- Keeps a trolley's steering tube from dropping. The tube's lower end only slides on a shaft, so nothing below carries it.
- Datum: top of a plastic guide's flange, 38 mm in diameter, through which the tube turns.
- Steering tube: 25 mm in diameter, 2 mm wall, upright.
- A flat sheet stands 20 mm behind the tube's axis. The handlebar's stem starts 113 mm above the datum.
- Load: the handlebar's weight and a rider leaning on it, 300 N downward, while the tube turns 45 degrees each way.
- Its height on the tube is set at assembly, from the front.
- 200 a year, exposed to rain.

Height is set on the machine, so a clamped ring suits better than a welded one. I turn it from S355 bar, 38 mm outside and 14 mm high, with a 25.2 mm bore that slips over the tube.

The outside matches the guide's flange, so the whole flange carries: 300 N on about 530 mm² inside the chamfers is 0.6 MPa, which plastic bears without wear worth counting. It also passes the sheet behind with 1 mm to spare; there is no room for a larger ring or a screw head at the back.

One M6 hole goes in from the side at mid-height. The wall is 6.4 mm, so a 6 mm long set screw has thread over its whole length and ends below the surface, where it can't catch a sleeve. The ring is zinc plated and passivated black; paint would rub off against the guide.

The model, in FreeCAD:

```python
"""Steering collar."""

import FreeCAD as App
import Part
from FreeCAD import Vector

X = Vector(1, 0, 0)
LEAD_IN = 0.5
STEER_TUBE_D = 25
COLLAR = (38, 14)


def boss(start, along, d, length):
    return Part.makeCylinder(d / 2, length, Vector(*start), along)


def turned(outside, inside, edge=LEAD_IN):
    """A turned body along Z from 0: (diameter, length) outside and in the bore, with lead-ins at both ends."""
    body = Part.makeCylinder(outside[0] / 2, outside[1])
    body = body.cut(Part.makeCylinder(inside[0] / 2, inside[1]))
    rims = [e for e in body.Edges if isinstance(e.Curve, Part.Circle)]
    return body.makeChamfer(edge, rims)


collar = turned(COLLAR, (STEER_TUBE_D + 0.2, COLLAR[1]))
collar = collar.cut(boss((COLLAR[0] / 2, 0, COLLAR[1] / 2), -X, 6, 8))

result = collar
Part.show(result)
```
